Staff carry patient samples to an analyzer in this rack and set it down in a tray. It needs at least 20 places, each for either a 13 mm tube up to 100 mm long or a 13 mm cup that hangs by a 14.6 mm shoulder and reaches 22 mm below it. The tray's pocket is 51.2 mm wide between ribs 3 mm high, and about 254 mm long between stops 8 mm high. In front of the pocket 31 mm are free. Counted from the tray's floor, the needle's tip comes down to 6 mm, and its casing passes over at 108 mm. Tubes must stay in place while the rack is carried. It is wiped with disinfectant. 1,000 a year.

Two rows of twelve give 24 places at a 19 mm pitch. I mould the rack in ABS as a box open at the bottom, 51 mm wide, 254 mm long and 74 mm high, with 2 mm walls. Only the front wall differs: it tapers from 2.7 mm at the top to 1.3 mm at the foot, so that the mould draws downward under the finger tab.

Each hole tapers from 13.8 to 13.3 mm in a sleeve 22 mm long. That guides a tube, while the cup's 14.6 mm shoulder still rests on the rim.

Tubes also need a floor that travels with the rack. A web runs from wall to wall under each pair of holes, with a notch for each tube 4 mm above the foot. A tube with a 1 mm bottom then has its inside at 5 mm, so the needle reaches almost all the sample. A 100 mm tube ends at 104 mm, 4 mm under the passing casing. The notch continues upward as two shallow grooves, so its mould pin draws.

A sloping finger tab stands out about 27 mm at the front.

CAD program (FreeCAD, mm):

```python
"""Sample rack."""

import math
import FreeCAD as App
import Part
from FreeCAD import Vector

X, Z = Vector(1, 0, 0), Vector(0, 0, 1)
RACK_W, RACK_L, RACK_H, RACK_WALL = 51, 254, 74, 2
BEAK = [(-40, 25.4, 31), (-8, 25, 29), (-1.5, 24.5, 17), (-0.2, 23.5, 6)]  # control rings: z from the top, half width, reach
SAMPLE_X, SAMPLE_Y, SAMPLE_PITCH = 11, 29, 19
SAMPLE_NOTCH = [(4, 6, 1.4), (7.6, 13.2, 1.5), (RACK_H + 0.5, 14.4, 2.8)]  # the seat in the web for a 13 mm tube, up to 100 tall: height, width, thickness
SAMPLE_WEB = [(0.5, 0.5), (RACK_H - RACK_WALL + 0.5, 1.15)]  # from wall to wall under each pair of holes: height and half thickness


def sin(a):
    return math.sin(math.radians(a))


def cos(a):
    return math.cos(math.radians(a))


def blend(rows, t):
    """The point at t of the Bezier curve on these control rows."""
    n = len(rows) - 1
    weights = [math.comb(n, k) * t**k * (1 - t) ** (n - k) for k in range(n + 1)]
    return [sum(w * v for w, v in zip(weights, column)) for column in zip(*rows)]


def loop(points):
    curve = Part.BSplineCurve()
    curve.interpolate(Points=points, PeriodicFlag=True, Parameters=[float(k) for k in range(len(points) + 1)])
    return Part.Wire([curve.toShape()])


def rounded_pocket(rows):
    """A ruled loft through rounded rectangles (z, x0, x1, y0, y1, radius)."""
    rings = []
    for z, x0, x1, y0, y1, r in rows:
        corners = [(x1 - r, y0 + r, 270), (x1 - r, y1 - r, 0), (x0 + r, y1 - r, 90), (x0 + r, y0 + r, 180)]
        arcs = [Part.makeCircle(r, Vector(x, y, z), Z, a, a + 90) for x, y, a in corners]
        edges = []
        for arc, following in zip(arcs, arcs[1:] + arcs[:1]):
            start, end = arc.valueAt(arc.LastParameter), following.valueAt(following.FirstParameter)
            edges += [arc, Part.makeLine(start, end)]
        rings.append(Part.Wire(edges))
    return Part.makeLoft(rings, True, True)


def oval(z, x, y, a, b, n=2.0, count=24):
    """A level ring of half axes a and b; n is its fullness, 2 for an ellipse."""
    turns = [90 + 360 * k / count for k in range(count)]
    reach = [(abs(cos(t)) ** n + abs(sin(t)) ** n) ** (-1 / n) for t in turns]
    return loop([Vector(x + a * r * cos(t), y + b * r * sin(t), z) for t, r in zip(turns, reach)])


def beyond(plane, size=1400):
    """All that lies on the side to which a plane's normal points."""
    box = Part.makeBox(size, size, size, Vector(-size / 2, -size / 2, 0))
    return box.transformed(plane.toMatrix())


def beak(depth):
    rings = []
    for k in range(9):
        (z, a, b), (z1, _, b1) = blend(BEAK, k / 8), blend(BEAK, k / 8 + 1e-3)
        way = Vector(z1 - z, b - b1, 0).normalize()
        rings.append(oval(RACK_H + z - depth * way.y, 0, 3, a - depth, b - depth * way.x, 2.2))
    return Part.makeLoft(rings, True, False, False, 8)


BEAK_PLANE = App.Placement(Vector(0, 0, RACK_H - 4), App.Rotation(X, math.degrees(math.atan2(30, 27))))


def rack_shell(z_draft):
    """The rack's outer body with its finger tab; z_draft is the way in which its sides and rear lean."""
    low, high = (0.7, 0) if z_draft > 0 else (0, 0.7)
    body = rounded_pocket([(z, d - RACK_W / 2, RACK_W / 2 - d, front, RACK_L - d, 2.5) for z, d, front in ((0, low, 0.7), (RACK_H, high, 0))])
    tab = beak(0).cut(beak(RACK_WALL))
    tab = tab.common(beyond(BEAK_PLANE, 200))
    tab = tab.cut(Part.makeBox(100, 58.5, 100, Vector(-50, 1.5, 0)))
    return body.fuse(tab)


SAMPLE_PLACES = [(s * SAMPLE_X, SAMPLE_Y + k * SAMPLE_PITCH) for k in range(12) for s in (-1, 1)]


def sample_room(grow=0):
    half = RACK_W / 2 - RACK_WALL + grow
    return rounded_pocket([(z, d - half, half - d, RACK_WALL + d - grow, RACK_L - RACK_WALL - d + grow, 1) for z, d in ((-1, 0), (RACK_H - RACK_WALL + grow, 0.7))])


def sample_notch():
    """A tube stands in it. It runs up the hole as two shallow grooves, so that its pin draws."""
    rings = []
    for z, width, thickness in SAMPLE_NOTCH:
        x, y = width / 2, thickness / 2
        rings.append(Part.makePolygon([Vector(-x, -y, z), Vector(x, -y, z), Vector(x, y, z), Vector(-x, y, z), Vector(-x, -y, z)]))
    return Part.makeLoft(rings, True, True)


half, notch = (RACK_W - RACK_WALL) / 2, sample_notch()
rack = rack_shell(-1).cut(sample_room())
rack = rack.fuse([rounded_pocket([(z, -half, half, y - t, y + t, 0.2) for z, t in SAMPLE_WEB]) for _, y in SAMPLE_PLACES[::2]])
rack = rack.fuse([Part.makeCone(7.9, 8.3, 22, Vector(x, y, RACK_H - 23)) for x, y in SAMPLE_PLACES])
rack = rack.cut([Part.makeCone(6.65, 6.9, 24, Vector(x, y, RACK_H - 23.5)) for x, y in SAMPLE_PLACES])
rack = rack.cut([notch.translated(Vector(x, y, 0)) for x, y in SAMPLE_PLACES])

result = rack.removeSplitter()
Part.show(result)
```
